Propeller for a 29 g indoor quadcopter, turning clockwise seen from above. Two per drone, 400,000 a year.

It goes straight onto a motor shaft 0.8 mm in diameter. Measured up from the motor's face, the shaft ends at 5 mm, the bush stands 0.5 mm proud and the pod round the motor reaches 1 mm. Neighbouring rotor axes are 55 mm away. The whole rotor may stand no more than 7 mm above the motor's face.

Hover needs about 7.3 g of lift at 23,300 rpm; full throttle gives 16 g at 34,000 rpm and takes 0.6 mN m. Battery life matters, so favour low hover power. It will hit walls, furniture and fingers, and owners replace it themselves without special tools.

Low hover power calls for a large disc. At 42 mm, neighbours still pass with 13 mm between them. Two blades are enough, with a widest chord of 7.6 mm at 12 mm radius and a pitch of 22 mm. The twist is held to a slope of 0.5 near the hub, where the full pitch would stand the blade too steep for the height.

It is injection moulded in PP, which bends in a strike where a stiffer plastic would chip. The blades have flat undersides and edges 0.45 mm thick; they thin from about 1 mm at the root to 0.55 mm at the tip.

The hub is 3.7 mm across and starts 1.4 mm above the motor's face, clear of bush and pod. Its 0.76 mm bore is pressed on the 0.8 mm shaft over about 3.2 mm, with a countersink to find it. That grip alone carries the torque, so the bore is held between 0.72 and 0.78 mm.

The part in CadQuery (millimetres):

```python
"""Propeller CW."""

import math
import cadquery as cq

DRAFT = 1
MOTOR_SHAFT = 0.8
MOTOR_E = 5
MOTOR_Z = 22  # front face of the can
HUB_D, HUB_Z, HUB_TOP = 3.7, 23.4, 28
HUB_GRIP = 0.04  # on the motor's shaft
BLADE_Z, PROP_PITCH, ROOT_SLOPE = 25.3, 22, 0.5
BLADE_EDGE = 0.45  # the blades are as thin as PP fills
BLADE = [  # radius, leading edge, trailing edge, thickness
    (1, 1.4, -1.4, 1.1), (3, 1.9, -2.1, 1), (6, 2.5, -3, 0.9), (9, 3, -3.7, 0.9), (12, 3.3, -4, 0.9), (15, 3.3, -3.8, 0.85),
    (17.5, 3, -3.1, 0.85), (19.2, 2.4, -2.3, 0.8), (20.3, 1.6, -1.4, 0.7), (21, 0.5, -0.3, 0.55)]
SLOPE = math.tan(math.radians(DRAFT))


def blade_slope(r):
    return min(ROOT_SLOPE, PROP_PITCH / (2 * math.pi * r))


hand = -1


def blade_section(r, lead, trail, thick):
    """The blade's outline at radius r: a flat underside and an arched top."""
    def under(y, up=0):
        return (hand * y, BLADE_Z - BLADE_EDGE / 2 + y * blade_slope(r) + up)

    return (
        cq.Workplane("YZ", origin=(r, 0, 0))
        .moveTo(*under(trail, BLADE_EDGE))
        .lineTo(*under(trail))
        .lineTo(*under(lead))
        .lineTo(*under(lead, BLADE_EDGE))
        .threePointArc(under((lead + trail) / 2, thick), under(trail, BLADE_EDGE))
        .close()
        .val()
    )


blade = cq.Workplane(obj=cq.Solid.makeLoft([blade_section(*section) for section in BLADE]))

hub_r = HUB_D / 2 + (BLADE_Z - HUB_Z) * SLOPE  # widest, at the blades
hub = (
    cq.Workplane("XZ")
    .polyline([(0, HUB_Z), (HUB_D / 2, HUB_Z), (hub_r, BLADE_Z), (hub_r - (HUB_TOP - BLADE_Z) * SLOPE, HUB_TOP), (0, HUB_TOP)])
    .close()
    .revolve(360, (0, 0, 0), (0, 1, 0))
    .faces(">Z").edges().fillet(0.5)
)

# shaft hole with a lead-in
bore_r = (MOTOR_SHAFT - HUB_GRIP) / 2
mouth_r = MOTOR_SHAFT / 2 + 0.3
bore = (
    cq.Workplane("XZ")
    .polyline([(0, HUB_Z), (mouth_r, HUB_Z), (bore_r, HUB_Z + mouth_r - bore_r), (bore_r, MOTOR_Z + MOTOR_E), (0, MOTOR_Z + MOTOR_E)])
    .close()
    .revolve(360, (0, 0, 0), (0, 1, 0))
)

result = (
    hub
    .union(blade)
    .union(blade.rotate((0, 0, 0), (0, 0, 1), 180))
    .cut(bore)
)
```
